Background: the lower end of a servo's case has to be closed against dust, over the rear of the motor and under the circuit board.

Sizes in mm from the centre of the cover's rim, Z up into the case:
- The case above is 40 x 20 outside. Its opening is 37.6 x 17.6 and 3.45 deep, and this part centres itself there.
- A silicone seal, 0.55 wide and 1 high, lies round that opening in a recess 0.75 deep. This part's rim presses it flat, so the rim has to reach in to the opening's edge all round, but for the strain relief.
- Motor: 17 across at X = 9.25, down to Z = -4.2. Its solder tabs, at Y = ±5.5, reach Z = -5.5.
- Board: underside at Z = 2.45, from X = -18.7 to 0, to be kept from dropping.
- Four screws, 2 across with heads 3.8 x 1.3, come from below at X = ±17.6, Y = ±7.6. They clamp the whole case, their heads may not stand out, and each has an O-ring of 2 x 0.6.
- A rubber strain relief leaves at X = -20, its top at the rim. Its neck is 6 wide, 3.9 high and 1.2 long, between flanges 7.6 wide. The lead may be pulled with 20 N.
- At most 10 deep below the rim. Black. 50,000 a year.

The cover is a plain tray, moulded in black PA6-GF30 with the mould parted at the rim. Its depth follows the motor: tabs to 5.5, 0.4 of room and a 1.4 floor make 7.3.

A lip of 37.5 x 17.5 enters the case with 0.05 play a side. It stands 3.2 high, but is stepped down to 2.25 under the board, which can then drop only 0.2. The lip is left open at the lead and on three sides of the motor, because a full ring would run into the can's sides.

The notch for the strain relief is 5.6 wide and 3.5 deep, 0.4 less than the neck each way, so the rubber is squeezed when the case closes. The wall there is about 1.2, to match the neck.

Screw heads sit flush in corner recesses 1.3 deep. Under each head a 2.9 bore squeezes the O-ring's 0.6 cord to 0.45 against the screw.

CAD program (FreeCAD, mm):

```python
"""Bottom cover, from its underside at Z = 0 up; its rim is at Z = 7.3.

Only BASE_Z and BOARD_Z count from elsewhere: a level 19.3 above the rim.
"""

import math

import FreeCAD as App
import Part
from FreeCAD import Vector

CASE_L, CASE_W = 40, 20
MIDDLE_H = 19.3
BASE_H = 7.3
MIDDLE_CORNER = 1.2
WALL, FLOOR_T, DRAFT = 1.2, 1.4, 0.5
BASE_Z = -MIDDLE_H - BASE_H
SCREW_X, SCREW_Y = 17.6, 7.6
SCREW_HOLE = 2.3
LEAD_IN = 0.3  # chamfer on whatever enters a fit
ROOT_R = 0.4  # where a moulded wall meets its floor
FIRST_CENTRES = 8.25
LAST_CENTRES = 11
OUTPUT_X = -10
CENTRE_X = OUTPUT_X + LAST_CENTRES
MOTOR_X = CENTRE_X + FIRST_CENTRES
EDGE = 0.1  # a small allowance
LABEL_DEPTH = 0.15
DIMPLE_DEPTH = 0.3
DECK_H, RIM_GAP = 3.5, 0.05  # their difference is the depth of the case's opening
REBATE_L = 37.6
REBATE_W = 17.6
REBATE_DEPTH = DECK_H - RIM_GAP
SPIGOT_PLAY, LIP_T = 0.05, 0.9
MOTOR_D = 17
BASE_BEVEL, BASE_BLEND, RECESS_R, RECESS_DEPTH = 1, 0.6, 2.05, 1.3
BASE_DIMPLE_D, BASE_FIELD_X, BASE_FIELD = 2.6, 7, (6.5, 4)
BASE_LIP_H, LIP_GAP = 3.2, 8.6  # the lip is open on three sides of the motor and at the lead
MOTOR_END_ROOM = 0.5  # between the motor's can and the end wall
RELIEF_H = 3.9
RELIEF_NECK_W = 6
RELIEF_SQUEEZE = 0.4
NOTCH_H = RELIEF_H - RELIEF_SQUEEZE
SCREW_SEAL_D = 2.9
SCREW_SEAL_H = 0.8
BOARD_L = 18.7
BOARD_T = 1
BOARD_X = -9.35
BOARD_PLAY = 0.1
BOARD_Z = -MIDDLE_H + REBATE_DEPTH - BOARD_T
SCREWS = [(sx * SCREW_X, sy * SCREW_Y) for sx in (-1, 1) for sy in (-1, 1)]


def lean(height, angle=DRAFT):
    """How far a drafted wall leans over a height."""
    return height * math.tan(math.radians(angle))


def rectangle(z, length, width, radius=0, x=0, y=0):
    """The outline of a rectangle centred on x, y, its corners rounded if there is a radius."""
    a, b = length / 2, width / 2
    if radius == 0:
        points = [(-a, -b), (a, -b), (a, b), (-a, b), (-a, -b)]
        return Part.makePolygon([Vector(x + px, y + py, z) for px, py in points])
    c, d = a - radius, b - radius
    up = Vector(0, 0, 1)
    return Part.Wire([
        Part.makeLine(Vector(x - c, y - b, z), Vector(x + c, y - b, z)),
        Part.makeCircle(radius, Vector(x + c, y - d, z), up, 270, 360),
        Part.makeLine(Vector(x + a, y - d, z), Vector(x + a, y + d, z)),
        Part.makeCircle(radius, Vector(x + c, y + d, z), up, 0, 90),
        Part.makeLine(Vector(x + c, y + b, z), Vector(x - c, y + b, z)),
        Part.makeCircle(radius, Vector(x - c, y + d, z), up, 90, 180),
        Part.makeLine(Vector(x - a, y + d, z), Vector(x - a, y - d, z)),
        Part.makeCircle(radius, Vector(x - c, y - d, z), up, 180, 270),
    ])


def tapered(length, width, z_from, z_to, angle=DRAFT, radius=0, x=0):
    """A rectangle extruded from one level to another, its walls leaning in by the draft (out, if negative)."""
    inset = lean(abs(z_to - z_from), angle)
    end_radius = radius - inset if radius else 0
    return Part.makeLoft([
        rectangle(z_from, length, width, radius, x),
        rectangle(z_to, length - 2 * inset, width - 2 * inset, end_radius, x),
    ], True, True)


def corners(*sections, reach=4):
    """The four corners of the case, each out from a round about its screw; a section is a level and a radius."""
    posts = []
    for x, y in SCREWS:
        cx = x + math.copysign(reach / 2, x)
        cy = y + math.copysign(reach / 2, y)
        posts.append(Part.makeLoft(
            [rectangle(z, reach + 2 * r, reach + 2 * r, r, cx, cy) for z, r in sections], True, True))
    return posts


def box(length, width, height, x, y, z):
    """A box centred on x, y and standing on z."""
    return Part.makeBox(length, width, height, Vector(x - length / 2, y - width / 2, z))


def spigot(*sections):
    """What enters a rebate of the middle case, notched round the screws; a section is a level and an inset."""
    block = Part.makeLoft([
        rectangle(z, REBATE_L - 2 * (SPIGOT_PLAY + inset), REBATE_W - 2 * (SPIGOT_PLAY + inset))
        for z, inset in sections
    ], True, True)
    return block.cut(corners(*[(z, SCREW_HOLE / 2 + SPIGOT_PLAY + inset) for z, inset in sections]))


def base_room():
    """The inside of the bottom cover, from its floor up."""
    inside_l, inside_w = CASE_L - 2 * WALL - 2 * SPIGOT_PLAY, CASE_W - 2 * WALL - 2 * SPIGOT_PLAY
    top = BASE_H + BASE_LIP_H
    lead_l = inside_l / 2 + EDGE / 2
    blocks = []
    for length, width, x in (
        (REBATE_L - 2 * (SPIGOT_PLAY + LIP_T), REBATE_W - 2 * (SPIGOT_PLAY + LIP_T), 0),
        (LIP_GAP, inside_w + EDGE, MOTOR_X),
        (MOTOR_D + 2 * MOTOR_END_ROOM, LIP_GAP, MOTOR_X),
        (lead_l, LIP_GAP, -lead_l / 2),
    ):
        block = tapered(length, width, top, FLOOR_T, x=x)
        floor_edges = [e for e in block.Edges if abs(e.CenterOfMass.z - FLOOR_T) < 0.001]
        blocks.append(block.makeFillet(ROOT_R, floor_edges))
    room = blocks[0].multiFuse(blocks[1:]).removeSplitter()
    # the walls round the screws, thicker beside the recesses
    radius = SCREW_HOLE / 2 + SPIGOT_PLAY + LIP_T
    room = room.cut(corners((FLOOR_T, radius + lean(top - FLOOR_T)), (top, radius)))
    return room.cut(corners((0, RECESS_R + WALL), (RECESS_DEPTH + WALL, RECESS_R + WALL)))


def relief_notch():
    return tapered(4 * WALL, RELIEF_NECK_W - RELIEF_SQUEEZE, BASE_H - NOTCH_H, BASE_H, -DRAFT, x=-CASE_L / 2)


part = tapered(CASE_L, CASE_W, BASE_H, 0, radius=MIDDLE_CORNER)
part = part.cut(corners((0, RECESS_R), (RECESS_DEPTH, RECESS_R)))
# the bevel runs between the recesses
bottom_edges = [
    e for e in part.Edges
    if abs(e.CenterOfMass.z) < 0.001
    and (abs(e.CenterOfMass.x) > CASE_L / 2 - EDGE or abs(e.CenterOfMass.y) > CASE_W / 2 - EDGE)
]
part = part.makeChamfer(BASE_BEVEL, bottom_edges)
part = part.makeFillet(BASE_BLEND, [e for e in part.Edges if abs(e.CenterOfMass.z - BASE_BEVEL) < EDGE])

# underneath: a dimple in the middle, and a shallow field beside it
part = part.cut(Part.makeCone(BASE_DIMPLE_D / 2, BASE_DIMPLE_D / 2 - DIMPLE_DEPTH, DIMPLE_DEPTH))
part = part.cut(box(*BASE_FIELD, LABEL_DEPTH, BASE_FIELD_X, 0, 0))

# the lip enters the middle case, and is stepped down where the board lies on it
lip = spigot(
    (BASE_H, 0),
    (BASE_H + BASE_LIP_H - LEAD_IN, lean(BASE_LIP_H - LEAD_IN)),
    (BASE_H + BASE_LIP_H, lean(BASE_LIP_H) + LEAD_IN),
)
part = part.fuse(lip).removeSplitter()
part = part.cut(box(BOARD_L + 2 * BOARD_PLAY, CASE_W, BASE_LIP_H, BOARD_X, 0, BOARD_Z - BASE_Z - 2 * BOARD_PLAY))
part = part.cut(box(LIP_GAP, CASE_W, BASE_LIP_H, MOTOR_X, 0, BASE_H))
for x in (-CASE_L / 2, CASE_L / 2):
    part = part.cut(box(4 * WALL, LIP_GAP, BASE_LIP_H, x, 0, BASE_H))
part = part.cut(base_room())

# the strain relief's notch, and the screws' holes with their seals' seats
part = part.cut(relief_notch())
for x, y in SCREWS:
    part = part.cut(Part.makeCylinder(SCREW_HOLE / 2, BASE_H, Vector(x, y, 0)))
    part = part.cut(Part.makeCylinder(SCREW_SEAL_D / 2, RECESS_DEPTH + SCREW_SEAL_H, Vector(x, y, 0)))

result = part.removeSplitter()
Part.show(result)
```
